A measuring carriage runs along an aluminium beam and reads its position from a steel tape. The tape needs a flat seat under the beam.

- Datum: the beam's underside, z = 0; x along the beam from the tape's middle, y back from the beam's front edge.
- Tape: 580 mm long, 8 mm wide, centred on y 96, its seat at z -10. Small magnets, 3 mm wide, are glued 6 mm to each side of its centre line.
- Threads in the beam: M4, 9 mm deep, at y 113 and x -265, 0 and 265.
- The reader passes 2.1 mm below the tape; no screw head may stand out toward it.
- The seat must not bow when the room's temperature drifts.
- Load: its own weight.
- One per machine, 200 a year.

The seat's height asks for 10 mm between beam and tape, and flat bar comes in that thickness. So the part is a sawn length of 6061, 590 x 35 mm, drilled and anodised, with no milling on its faces.

Aluminium is chosen because the beam is aluminium: both grow alike, and the bar doesn't bow between its screws.

Its length leaves 5 mm beyond each end of the tape. Its width runs from y 88 to 123. That takes the tape, with a row of magnets on either side, and then the screws in a row of their own, clear of the magnets.

The three M4 heads lie in counterbores 4.5 mm deep, half a millimetre below the face. The 5.5 mm of metal above them lets an M4 x 12 screw reach 6.5 mm into the beam.

The model, in CadQuery:

```python
"""Scale bar. Here the tape's middle is at x 380, not at 0; y and z are the brief's."""

import cadquery as cq

CLEARANCE = {3: 3.4, 4: 4.5, 5: 5.5, 6: 6.6, 8: 9}
COUNTERBORE = {3: 6.5, 4: 8, 5: 10, 6: 11, 8: 15}

BEAM_BOLT_Y = (113, 178)
SCALE_BAR_X, SCALE_BAR_Y, SCALE_BAR_T = (85, 675), (88, 123), 10

bar = (
    cq.Workplane("XY", origin=(SCALE_BAR_X[0], SCALE_BAR_Y[0], -SCALE_BAR_T))
    .box(SCALE_BAR_X[1] - SCALE_BAR_X[0], SCALE_BAR_Y[1] - SCALE_BAR_Y[0], SCALE_BAR_T, centered=False)
    # M4 screws at x 115, 380 and 645, with their heads sunk into the underside
    .faces("<Z")
    .workplane(origin=(380, BEAM_BOLT_Y[0], -SCALE_BAR_T))
    .rarray(265, 1, 3, 1)
    .cboreHole(CLEARANCE[4], COUNTERBORE[4], 4.5)
)

result = bar
```
